When the AGV's lift comes down, its frame lands on three posts. Design that post.

It stands on the lift base, whose top is zero. The base is 15 mm thick, and an M6 screw comes up through it, reaching 20 mm above zero. With the lift down, the frame's flat underside rests at 45. A glued rubber ring cushions the landing: 32 outside, 21 bore, 4 thick, 70 Shore A. The ring must stay centred.

If the lift is driven down hard, the ring squeezes. The ball screws would strike the floors of their dust caps once the frame has sunk 3.5 below its rest height, so the post must stop the frame solidly before that. Peak drive and load together put 2.7 kN on each post. The annual need is 900.

The post is really two stops, one soft and one solid. Its 32 mm body is 41 mm tall, so the 4 mm ring on top meets the frame at 45. A 20 mm pilot rises 1.5 mm inside the ring's 21 mm bore. It centres the ring while the glue sets. It also catches the frame after 2.5 mm of squeeze, 1 mm before the screws would reach their dust caps.

On the pilot, 2.7 kN spreads over about 284 mm², or 10 MPa, so 6061 aluminium is ample. The body matches the ring's outside diameter and supports all of it.

A blind M6 thread 22 mm deep takes the screw's 20 mm without bottoming. Everything lies on one axis, so the post is turned from bar, with 0.5 mm lead-ins at both ends.

The model, in OpenSCAD:

```openscad
// Stop post. The pilot centres a stop ring, and is the frame's solid stop before the ball screws reach the floors of their dust caps.

$fn = 96;

LIFT_Z = 213;
LIFT_T = 15;
FRAME_Z = 273;
LIFT_TOP = LIFT_Z + LIFT_T;
GUIDE_D = 20;
BUSHING_D = 32;
STOP_RING_T = 4;
STOP_PILOT_L = 1.5;
STOP_POST_L = FRAME_Z - LIFT_TOP - STOP_RING_T;
PITCH = 1;      // M6
TAP_DRILL = 5;  // M6
LEAD_IN = 0.5;
STOP_POST_THREAD = 22;
eps = 0.01;


// Half the section of the outside, chamfered at both ends.
module stop_post_outside() {
    top = STOP_POST_L + STOP_PILOT_L;
    polygon([
        [0, 0],
        [BUSHING_D / 2 - LEAD_IN, 0],
        [BUSHING_D / 2, LEAD_IN],
        [BUSHING_D / 2, STOP_POST_L],
        [GUIDE_D / 2, STOP_POST_L],
        [GUIDE_D / 2, top - LEAD_IN],
        [GUIDE_D / 2 - LEAD_IN, top],
        [0, top]
    ]);
}


// Thread going down from z = 0, with the tap drill's room under it.
module blind_thread(size, depth) {
    r = TAP_DRILL / 2;
    floor_z = -depth - 2 * PITCH;
    tip_z = floor_z - r * tan(31);
    rotate_extrude()
        polygon([
            [0, tip_z],
            [0.01, tip_z],
            [r, floor_z],
            [r, -depth],
            [size / 2, -depth],
            [size / 2, eps],
            [0, eps]
        ]);
}


difference() {
    rotate_extrude() stop_post_outside();
    mirror([0, 0, 1]) blind_thread(6, STOP_POST_THREAD);
}
```
